Design the piece that joins a swivel caster to a welded steel rocker. The caster's top plate measures 64 × 84 mm and has four M8 threads, 20 mm each way along its short side and 30 mm along its long side from the swivel axis. The rocker consists of two upright 8 mm plates that run parallel to the long side, with 70 mm between them, centred on the same axis. At the two rear casters the uprights stand on top of the piece; at the two front ones the piece lies on top of the uprights, and the caster's plate sits between them. The wheels push up with as much as 3 kN, 20 mm off the axis in any direction, because the caster trails. A robot has four casters, so 4,000 pieces are needed a year.

A flat plate across both uprights is enough, laser-cut from 10 mm S235 and welded to them. At 100 mm wide it stands out 7 mm beyond each upright's outer face, which gives a fillet weld its ledge. At 90 mm long it covers the caster's 84 mm plate.

The worst case has the wheels trailing to one side. That upright then takes 1.5 + 3 × 20/78 = 2.27 kN, 19 mm from the nearer screws. Across the two 9 mm holes the plate sees 43,000 / 1,200 = 36 N/mm², so it stays stiff as well as strong.

The screws go down through plain holes into the caster's threads. At the rear their heads fit between the uprights, with 8.5 mm to spare for a key. At the front the heads lie open on top, and the caster's plate has 3 mm on each side between the uprights, so the welds there go on the outer faces only. They hold the plate down 23 mm from the nearer screws with up to 1.5 + 3 × 20/86 = 2.2 kN, which raises the stress to 50,600 / 1,200 = 42 N/mm², still low for S235. Nothing on the plate needs machining after welding. The corners are rounded to 14 mm.

The part in OpenSCAD (millimetres):

```openscad
// Caster pad.

$fn = 96;

PAD_W = 100;
CASTER_PAD_L = 90;
CASTER_PAD_R = 14;
ROCKER_PAD_T = 10;
CASTER_SCREWS = corners(20, 30);
CLEAR_HOLE = 9;  // M8
eps = 0.01;

function corners(x, y) = [[x, y], [x, -y], [-x, y], [-x, -y]];

// Round holes through the pad.
module holes(points, diameter) {
    for (p = points)
        translate([p[0], p[1], -eps])
            cylinder(d = diameter, h = ROCKER_PAD_T + 2 * eps);
}

module caster_pad() {
    difference() {
        linear_extrude(ROCKER_PAD_T)
            offset(r = CASTER_PAD_R)
                square([PAD_W - 2 * CASTER_PAD_R, CASTER_PAD_L - 2 * CASTER_PAD_R], center = true);
        holes(CASTER_SCREWS, CLEAR_HOLE);
    }
}

caster_pad();
```
